A pair of these, one on each side, keeps a gripper's finger parallel as it swings. Each joins two hardened 2.5 mm pins 36 mm apart: one turns in the gripper's body, the other in the finger. Across the gripper, the finger's flank lies 6 mm from the middle and the body's side plate begins at 9.5 mm. A parallel link 6.5 mm wide swings alongside, and its centre line comes within 7.1 mm of this one's when the gripper is closed. There, 60 N at the fingertip, 23.7 mm beyond the parallel link's pin, pushes on the pair. Make 800 a year.

The pair takes 60 × 23.7 / 7.1 = 200 N in compression, so each link carries about 100 N. That is little, and the shape is a flat bar with round ends: 3.04 mm 6061 sheet, laser-cut, tumbled and painted.

Space sets the size. At 3.04 mm the link leaves 0.46 mm in its 3.5 mm slot. At 5.5 mm wide it clears the neighbouring link by 7.1 − 3.25 − 2.75 = 1.1 mm when closed.

The holes are reamed to 2.48 mm, a press on the pins. The pins then tie both links into one frame and turn in the finger and the body, so the links never have to serve as bearings. The body's side plates do, and they are 3.04 mm sheet too: each holds 2.5 mm of the pin, at 100 / (2.5 × 2.5) = 16 MPa, which is modest for a greased pin that swings slowly. Beside a hole (5.5 − 2.48) × 3.04 = 9.2 mm² remains, and the stress is 11 MPa.

CAD program (CadQuery, mm):

```python
"""Outer link, drawn as it stands in the open gripper: z along the tool, y outward from the tool's axis.
Only x differs: x = 0 is the middle of the sheet, which lies 7.62 mm to either side of the gripper's middle."""

import math
import cadquery as cq

SIDE_T = 3.04
OUTER_PIVOT, FINGER_LINK, OPEN_ANGLE = (39.5, 209.5), 36, 17.5
LINK_W = 5.5
PIN_D = 2.5


def sin(a):
    return math.sin(math.radians(a))


def cos(a):
    return math.cos(math.radians(a))


REACH = (FINGER_LINK * sin(OPEN_ANGLE), FINGER_LINK * cos(OPEN_ANGLE))
OUTER_END = (OUTER_PIVOT[0] + REACH[0], OUTER_PIVOT[1] + REACH[1])
MIDDLE = (OUTER_PIVOT[0] + REACH[0] / 2, OUTER_PIVOT[1] + REACH[1] / 2)

result = (
    cq.Workplane("YZ")
    # A flat bar with round ends, from eye to eye
    .pushPoints([MIDDLE])
    .slot2D(FINGER_LINK + LINK_W, LINK_W, 90 - OPEN_ANGLE)
    .extrude(SIDE_T / 2, both=True)
    # Pin holes
    .pushPoints([OUTER_PIVOT, OUTER_END])
    .circle((PIN_D - 0.02) / 2)
    .cutThruAll()
)
```
